Four struts carry the body of a toy car, and each needs a compression spring; that is 400,000 a year. The seats are 41.5 mm apart with the strut extended and close by 12 mm. At the extended length the spring must already push with 7 N, to hold the body level when the car slides sideways. Over the full stroke the four together should take about 0.5 J of a landing. A plastic tube up to 8.5 mm across moves inside the spring, and the seats are at least 12.2 mm across. The spring is in plain view and works dry.

Each spring's share is 0.125 J. The 7 N preload gives 84 mJ over 12 mm, and the rest asks for about 0.6 N/mm.

Steel wire of 0.9 mm, coiled to 11.2 mm outside with ten working turns, gives 81,000 × 0.9⁴ / (8 × 10.3³ × 10) = 0.61 N/mm. A free length of 53 mm then makes 7 N at 41.5 mm and 14.3 N at full stroke. The wire sees 8 × 14.3 × 10.3 / (π × 0.9³) = 515 MPa, modest for spring steel.

The inside is 9.4 mm, which clears the tube by 0.45 mm a side. One closed, ground turn at each end lets it stand square on its seat. Fully closed, twelve turns take about 11 mm, far less than the 29.5 mm left, so the coils never touch.

The model, in CadQuery:

```python
"""Spring. As fitted, with a closed and ground turn at each end."""

import cadquery as cq

SPRING_D = 11.2
SPRING_WIRE = 0.9
SPRING_COILS = 10
SPRING_SEATS = (7.5, 49)

length, r, closed = SPRING_SEATS[1] - SPRING_SEATS[0], (SPRING_D - SPRING_WIRE) / 2, SPRING_WIRE + 0.1
spring = cq.Workplane("XY")
for z, turns, height in ((0, 1, closed), (closed, SPRING_COILS, length - 2 * closed), (length - closed, 1, closed)):
    coil = cq.Wire.makeHelix(height / turns, height, r, center=cq.Vector(0, 0, z))
    spring = spring.union(
        cq.Workplane("XZ").moveTo(r, z).circle(SPRING_WIRE / 2).sweep(coil, isFrenet=True)
    )
spring = spring.intersect(cq.Workplane("XY").rect(2 * SPRING_D, 2 * SPRING_D).extrude(length))

result = spring
```
